Design the folding body of a suction cup for dusty carton lines at 10 to 50 °C, 20,000 a year. Heights run from the sealing plane. Above, a metal fitting has a flat face at 18.6 mm, 20 mm across and cut to 16.9 mm between two flats; from it hangs a 12 mm shank, 4.5 mm long, then a 13.6 mm barb that tapers to 11.6 mm at its end, at 10.1 mm.

Below, a softer lip 1.6 mm thick is bonded on. Its underside rises inward at 24° from 35.5 mm across at the plane, and it laps over this body, 0.7 mm thick, from 30 mm across up to a 22.2 mm waist at 5.6 mm.

Vacuum of up to 90 kPa must draw the workpiece up 9.5 mm, never onto the metal and with air still passing, and the body must then spring back. Its joint to the fitting seals, holds 45 N and comes apart by hand.

Guide, return spring and seal in one piece call for an elastomer that survives rubbing, so this is injection-moulded TPU of 60 Shore A. One fold, 31.2 mm across, gives the travel. Its upper wall is about 1.1 mm thick near the neck, where it hinges, and its lower wall is 1.2 mm.

The neck's 11.2 mm bore is stretched 7% by the shank and so seals; a 4.6 mm shoulder catches the barb. Round the barb hangs a collar that ends at 9.5 mm, 0.6 mm below the metal, and stops the workpiece there. Eight grooves across its end pass the air.

The 18 mm throat clears the 16.4 mm collar by 0.8 mm a side as the waist rises. It must also stretch over the core, which fills the fold to 26 mm: about 45%, so the fold can't be hollowed much deeper. Below the waist a 0.9 mm skirt runs out to 30 mm under the lip, for a long bonded lap.

The model, in build123d:

```python
"""Bellows."""

from math import asin, atan2, cos, degrees, hypot, radians, sin, tan
from build123d import *

LIP_D = 37
CUP_H = 18.6
STROKE = 9.5  # the lip lies flat, the fold shuts and turns up round the neck, and the workpiece nears the support
NECK_D = 20
ROOT_Z = 13.5  # the upper cone leaves the neck here
ROOT_R = 2.2
FOLD_D = 31.2
FOLD_Z = 9.6
FOLD_R = 1  # bead round the fold
FOLD_BLEND_R = 1
WAIST_D = 22.2
WAIST_Z = 5.6
WAIST_R = 1.3
ROOT_WALL = 1.1  # of the upper cone at the neck, where it hinges
FOLD_WALL = 1.6  # of the upper cone at the bead, so that vacuum doesn't dish it
LOWER_WALL = 1.2  # of the lower cone
CREASE_R = 0.8  # inside the fold
BLEND_R = 0.5  # between upper cone and support
THROAT_D = 18  # bore of the waist, a thick ring that stays round under load; it stretches by 45% to leave the core
THROAT_R = 1.5
SKIRT_D = 30  # the firm skirt runs out under the lip to here: it stiffens the lip's root, and the bond is a long lap
SKIRT_R = 0.3  # in the bond's corners
NECK_BORE_D = 11.2  # as moulded; the spigot stretches it by 7%, and its grip is the seal
NECK_NIP = 0.1  # the neck's shoulder is thicker than the shank is long, so it has no end play
NECK_LEAD = 0.6
SUPPORT_D = 16.4  # open collar round the barb: it keeps the neck from rolling in, and the workpiece off the metal
SUPPORT_TAPER = 0.1  # draft on each side
SUPPORT_R = 0.3
AIRWAYS = 8  # grooves that let the air pass while the workpiece lies on the support
AIRWAY_R = 0.7
EDGE_H = 1.4
LAND_D = 35.5  # inner edge of the land; the underside is smooth and parallel to the top, so the land stays down all through the stroke
LAP_T = 0.7  # of the lip where it lies on the skirt
SHANK_L = 4.5
BARB_D = 13.6  # ring barb; the wetted neck goes over it with 15 to 30 N, and dry it holds about 75 N
SPIGOT_R = 0.3  # no sharp edge meets the neck
BEAD_AT = FOLD_D / 2 - FOLD_R


def slope_to_waist(r, z):
    """Slope of the cone that starts at radius r and height z and runs smoothly into the waist."""
    out, up = r - WAIST_D / 2 - WAIST_R, abs(z - WAIST_Z)
    return degrees(atan2(up, out) - asin(WAIST_R / hypot(out, up)))


UPPER_SLOPE = degrees(atan2(ROOT_Z - FOLD_Z - FOLD_R, BEAD_AT - NECK_D / 2))
LOWER_SLOPE = slope_to_waist(BEAD_AT, FOLD_Z - FOLD_R)
LIP_SLOPE = slope_to_waist(LIP_D / 2, EDGE_H)


def corner(sketch, r, z):
    """The corner of a half section that lies nearest to radius r and height z."""
    return sketch.vertices().sort_by_distance((r, z, 0))[0]


def chamber_roof(r):
    """Height of the upper cone's inner face at radius r."""
    wall = FOLD_WALL + (ROOT_WALL - FOLD_WALL) * (BEAD_AT - r) / (BEAD_AT - NECK_D / 2)
    return FOLD_Z + FOLD_R - wall / cos(radians(UPPER_SLOPE)) + (BEAD_AT - r) * tan(radians(UPPER_SLOPE))


def chamber_floor(r):
    """Height of the lower cone's inner face at radius r."""
    return FOLD_Z - FOLD_R + LOWER_WALL / cos(radians(LOWER_SLOPE)) - (BEAD_AT - r) * tan(radians(LOWER_SLOPE))


def lip_top(r):
    """Height of the lip's upper face at radius r."""
    return EDGE_H + (LIP_D / 2 - r) * tan(radians(LIP_SLOPE))


def lip_underside(r):
    """Height of the underside of lip and skirt at radius r."""
    return (LAND_D / 2 - r) * tan(radians(LIP_SLOPE))


def bond_line():
    """The joint between bellows and lip: a step at the waist, the lap, and the skirt's end."""
    waist, skirt = WAIST_D / 2, SKIRT_D / 2
    skirt_t = lip_top(LAND_D / 2) * cos(radians(LIP_SLOPE)) - LAP_T
    with BuildLine() as bond:
        step = Line((waist, WAIST_Z), (waist - LAP_T, WAIST_Z))
        turn = CenterArc((waist + WAIST_R, WAIST_Z), WAIST_R + LAP_T, 180, 90 - LIP_SLOPE)
        end = PolarLine((skirt, lip_underside(skirt)), skirt_t, 90 - LIP_SLOPE)
        Line(turn @ 1, end @ 1)
    return bond.line, [step @ 1, end @ 1]


neck, waist, throat, skirt = NECK_D / 2, WAIST_D / 2, THROAT_D / 2, SKIRT_D / 2
bore, barb, support = NECK_BORE_D / 2, BARB_D / 2, SUPPORT_D / 2
shoulder_z = CUP_H - SHANK_L - NECK_NIP
# Roof and floor meet in the crease
room, overlap = chamber_roof(neck) - chamber_floor(neck), chamber_floor(BEAD_AT) - chamber_roof(BEAD_AT)
crease = neck + (BEAD_AT - neck) * room / (room + overlap)
blend = waist + WAIST_R * (1 - sin(radians(LOWER_SLOPE)))
bond, bond_corners = bond_line()
with BuildPart() as bellows:
    # Half section: upper cone and neck, shoulder for the barb, support, chamber, throat and skirt, then waist and bead
    with BuildSketch(Plane.XZ) as section:
        with BuildLine():
            Polyline((BEAD_AT, FOLD_Z + FOLD_R), (neck, ROOT_Z), (neck, CUP_H),
                     (bore + NECK_LEAD, CUP_H), (bore, CUP_H - NECK_LEAD), (bore, shoulder_z), (barb, shoulder_z),
                     (barb + SUPPORT_TAPER, STROKE), (support - SUPPORT_TAPER, STROKE), (support, chamber_roof(support)),
                     (crease, chamber_roof(crease)), (throat, chamber_floor(throat)),
                     (throat, lip_underside(throat)), (skirt, lip_underside(skirt)))
            add(bond)
            bead = ThreePointArc((BEAD_AT, FOLD_Z + FOLD_R), (FOLD_D / 2, FOLD_Z), (BEAD_AT, FOLD_Z - FOLD_R))
            cone = PolarLine(bead @ 1, BEAD_AT - blend, 180 + LOWER_SLOPE, length_mode=LengthMode.HORIZONTAL)
            TangentArc(cone @ 1, (waist, WAIST_Z), tangent=cone % 1)
        make_face()
        fillet(corner(section, neck, ROOT_Z), ROOT_R)
        fillet(corner(section, crease, chamber_roof(crease)), CREASE_R)
        fillet([corner(section, BEAD_AT, FOLD_Z + FOLD_R), corner(section, BEAD_AT, FOLD_Z - FOLD_R)], FOLD_BLEND_R)
        fillet([corner(section, throat, chamber_floor(throat)), corner(section, throat, lip_underside(throat))], THROAT_R)
        fillet(corner(section, support, chamber_roof(support)), BLEND_R)
        fillet([corner(section, barb, STROKE), corner(section, support, STROKE)], SUPPORT_R)
        fillet([corner(section, bore, shoulder_z), corner(section, barb, shoulder_z)], SPIGOT_R)
        fillet([corner(section, at.X, at.Y) for at in bond_corners], SKIRT_R)
    revolve(axis=Axis.Z)
    with Locations((0, 0, STROKE)), PolarLocations((barb + support) / 2, AIRWAYS, start_angle=180 / AIRWAYS):
        Cylinder(AIRWAY_R, support - barb + AIRWAY_R, rotation=(0, 90, 0), mode=Mode.SUBTRACT)

result = bellows.part
```
